This plate joins a 510 mm insulator to the Ø44.7 spigot and Ø64 head of the spindle below it, and a link from the partner post, 650 mm away, turns it a quarter turn clockwise. From the post's axis, with 0° pointing away from the partner and the switch closed, the insulator's foot reaches 85 mm and has four M12 bolts on a 140 mm circle at 45°, 135°, 225° and 315°; the link's pin sits 110 mm out at −60° in a bush Ø14 x 8, inside a fork with Ø28 eyes, and a stop arm hangs underneath, 45 to 65 mm out and 16 to 26 mm to the clockwise side. The partner's pin, also at 110 mm, starts at +30° and turns the other way, the link pushes or pulls with up to 560 N, and the conductor pulls 750 N at 731 mm above the plate, outdoors, on 900 posts a year.

The conductor's pull decides this plate, not the link: 750 × 0.731 = 548 N·m has to pass from the insulator's bolts into the spindle.

The worst moment comes halfway through the swing, when one bolt lies in line with the pull. It carries about 548/0.14 = 3.9 kN, 38 mm outside the spindle's head. Across the corner the plate is 120 mm wide and 8 thick, which gives about 116 N/mm². S355 bears that with a good margin, and 8 mm also matches the bush.

The body is a 130 mm square with R15 corners, so it backs all four bolts and the whole stop arm. One arm tapers from 60 to 30 mm toward the pin. At 110 mm the fork's eye stays 17 mm clear of the insulator's foot.

The pins are 628 mm apart both closed and open, so both posts finish their quarter turns together.

The outline is laser-cut, which needs no tooling for 900 a year; only the bush's hole is reamed.

The model, in build123d:

```python
"""Right crank."""

from math import cos, radians, sin
from build123d import *

CLEAR = {4: 4.5, 5: 5.5, 6: 6.6, 8: 9, 10: 11, 12: 14, 16: 18}  # clearance holes
CRANK_T = 8
CRANK_SIDE = 130
CRANK_ROOT = 60
SPINDLE_SPIGOT = (45, 3)
LINK_CRANK = 110
RIGHT_CRANK_ANGLE = -60
LINK_BUSH_D = 14
POST_CIRCLE, EAR_R = 140, 15


def polar(r, angle, centre=(0, 0)):
    return (centre[0] + r * cos(radians(angle)), centre[1] + r * sin(radians(angle)))


POST_BOLTS = [polar(POST_CIRCLE / 2, 45 + 90 * k) for k in range(4)]


def crank_plate(*arms):
    """The plate under an insulator; each arm is (radius, angle, hole)."""
    with BuildPart() as p:
        with BuildSketch():
            RectangleRounded(CRANK_SIDE, CRANK_SIDE, EAR_R)
            for r, angle, _ in arms:
                with Locations(Rot(0, 0, angle)):
                    Polygon((0, -CRANK_ROOT / 2), (r, -EAR_R), (r, EAR_R), (0, CRANK_ROOT / 2), align=None)
                with Locations(polar(r, angle)):
                    Circle(EAR_R)
        extrude(amount=CRANK_T)
        Hole(SPINDLE_SPIGOT[0] / 2)
        with Locations(*POST_BOLTS):
            Hole(CLEAR[12] / 2)
        for r, angle, d in arms:
            with Locations(polar(r, angle)):
                Hole(d / 2)
    return p.part


result = crank_plate((LINK_CRANK, RIGHT_CRANK_ANGLE, LINK_BUSH_D))
```
